Please design the moving rudder for a small drone's fin, 300 a year.

Datum: the hinge axis, which is vertical; heights are from the wing's chord plane. The fin's rear face is 7 mm ahead of the axis. The bay runs from height 36 to a fixed cap at 238.5. Nothing limits the rudder behind. It needs at least 0.012 m² of area.

A 3 mm rod on the axis is both hinge pin and stiffener, and stays in the rudder. Three fixed hinge eyes, 7 across and 5 wide, hold it at heights 78, 150 and 222, each on an arm from the fin. A control horn is let into the left side at height 54. Its base is 24 x 12 x 2.5, centred 17 behind the axis, with its outer face 4.5 from the middle plane.

The throw is 25 degrees each way. Air load reaches 3.4 N at 20 m/s, and the servo gives 0.2 N m through a 1:1 linkage.

Low mass behind the hinge and a clean outside point to moulded foam, with the rod taking the bending. I steam-mould it solid, as it is too thin to hollow out.

The rudder is 196 mm high and reaches 71 behind the axis: 0.0139 m². With the load 0.4 of the chord back, the hinge moment is 3.4 N x 28 mm = 0.10 N m, half of what the servo gives.

The nose is round about the axis with a 6 mm radius, but for a narrow flat in front, so the gap to the fin stays between 1 and 1.6 mm as it swings. From there the sides run straight to a trailing edge 3 mm thick, which the foam's beads can still fill.

The rod lies in a 3.1 mm groove that opens forward, so the rudder is pushed on to rod and hinges together. Notches 5.8 mm wide give each eye 0.4 at either side and 1.5 behind. A recess of 24.4 x 12.4 mm takes the horn's base.

CAD program (CadQuery, mm):

```python
"""Rudder, drawn lying down: the hinge axis is the y axis, y is the height above the wing's chord plane, x points forward and z to the right."""

import math
import cadquery as cq

PLAY = 0.2                                 # around mouldings that are glued in
EDGE = 3
RUDDER_Z = (41, 237)
RUDDER_CHORD = 71
FLAP_R = 6
HINGE_ROD = 3
HINGE_WIDTH = 5
HINGE_EYE = 7
RUDDER_HINGES = (78, 150, 222)
RUDDER_LINK_Z = 54
HORN_BASE, HORN_X, HORN_Z = (24, 12, 2.5), -17, -2


def across(y):
    """The cross-section at height y: x forward, z to the right, its normal toward -y."""
    return cq.Workplane("XZ", origin=(0, y, 0))


def slab(xs, ys, zs):
    size = [abs(b - a) for a, b in (xs, ys, zs)]
    return cq.Workplane("XY", origin=(min(xs), min(ys), min(zs))).box(*size, centered=False)


def span(middle, size):
    return middle - size / 2, middle + size / 2


def flap_outside(chord, ends):
    tail = EDGE / 2 - chord
    lean = math.asin((FLAP_R - EDGE / 2) / -tail)
    nose, edge = ((x - r * math.sin(lean), r * math.cos(lean)) for x, r in ((0, FLAP_R), (tail, EDGE / 2)))
    lip = (FLAP_R - 0.6, math.sqrt(FLAP_R ** 2 - (FLAP_R - 0.6) ** 2))
    mid = FLAP_R * math.sqrt(0.5)
    return (
        across(ends[1])
        .moveTo(nose[0], -nose[1])
        .threePointArc((mid, -mid), (lip[0], -lip[1]))
        .lineTo(*lip)
        .threePointArc((mid, mid), nose)
        .lineTo(*edge)
        .threePointArc((-chord, 0), (edge[0], -edge[1]))
        .close()
        .extrude(ends[1] - ends[0])
    )


def horn_recess(y):
    return slab(span(HORN_X, HORN_BASE[0] + 2 * PLAY), span(y, HORN_BASE[1] + 2 * PLAY), (HORN_Z, -12))


def rod_groove(ends, ahead=10):
    """A round-bottomed groove along the hinge axis, open toward the front."""
    d = HINGE_ROD + 0.1
    return across(ends[1]).center(ahead / 2, 0).slot2D(ahead + d, d).extrude(ends[1] - ends[0])


def hinge_notches(hinges):
    return [slab((-HINGE_EYE / 2 - 1.5, 10), span(y, HINGE_WIDTH + 0.8), (-10, 10)) for y in hinges]


def flap(chord, ends, hinges, horn):
    surface = flap_outside(chord, ends).cut(rod_groove(ends))
    for notch in hinge_notches(hinges):
        surface = surface.cut(notch)
    return surface.cut(horn_recess(horn))


RUDDER = (RUDDER_CHORD, RUDDER_Z, RUDDER_HINGES, RUDDER_LINK_Z)

result = flap(*RUDDER)
```
